- Closes a stator slot behind its coil, so no wire can reach the mouth or the iron beside it.
- The slot opens to the bore through a mouth 3.5 mm wide; the tooth tips' faces toward the coil lie at radius 74.5, 2 mm behind the bore.
- A 0.3 mm liner covers both flanks and is 46 mm long, 3 mm past the stack at each end. Between its walls there's 7.9 mm at radius 74.5, and each wall leans outward by 7.5°.
- It's drawn in along the slot together with the coil, then varnished.
- Class F winding, 155 °C. Yearly need: 72,000.

A flat strip would cover the mouth but leave a seam at each edge, where a wire could touch the tooth tip. This wedge is a channel: its web spans the 7.9 mm between the liner's walls, and its legs lap 4 mm up inside them, leaning by the same 7.5°. Any path from copper to iron must then run round the lap.

It's cut on a rule die from class F polyester laminate and bent hot. A thickness of 0.35 mm costs the coil little room, and the bends have an inside radius of 0.5 mm. The length of 46 mm matches the liner, so the cuffs are closed as well.

CAD program (FreeCAD, mm):

```python
"""Slot wedge. It covers the slot's mouth and the tooth tips, and its legs lie inside the liner's."""

import math
import FreeCAD as App
import Part
from FreeCAD import Vector

STACK_L = 40
SLOTS = 24
SLOT_PITCH = 360 / SLOTS
TOOTH_W = 11
SLOT_FROM = 74.5
SLOT_LEAN = math.radians(SLOT_PITCH / 2)
LINER_T = 0.3
CUFF = 3
WEDGE_T, WEDGE_LAP, WEDGE_BEND = 0.35, 4, 0.5  # a channel, whose legs lap inside the liner


def slot_half_width(radius, inset=0):
    """Between teeth with parallel flanks."""
    return radius * math.tan(SLOT_LEAN) - (TOOTH_W / 2 + inset) / math.cos(SLOT_LEAN)


cos, sin = math.cos(SLOT_LEAN), math.sin(SLOT_LEAN)
outer, inner = (SLOT_FROM, slot_half_width(SLOT_FROM, LINER_T)), (SLOT_FROM + WEDGE_T, slot_half_width(SLOT_FROM + WEDGE_T, LINER_T + WEDGE_T))
tip = (outer[0] + WEDGE_LAP * cos, outer[1] + WEDGE_LAP * sin)
leg = [outer, tip, (tip[0] + WEDGE_T * sin, tip[1] - WEDGE_T * cos), inner]
length = STACK_L + 2 * CUFF

points = [Vector(x, -y, 0) for x, y in leg] + [Vector(x, y, 0) for x, y in leg[::-1]]
section = Part.Face(Part.makePolygon(points + points[:1]))
wedge = section.extrude(Vector(0, 0, length))
for (x, _), radius in ((inner, WEDGE_BEND), (outer, WEDGE_BEND + WEDGE_T)):
    bends = [
        e for e in wedge.Edges
        if abs(e.CenterOfMass.x - x) < 0.001 and abs(e.CenterOfMass.z - length / 2) < 0.001
    ]
    wedge = wedge.makeFillet(radius, bends)

result = wedge
Part.show(result)
```
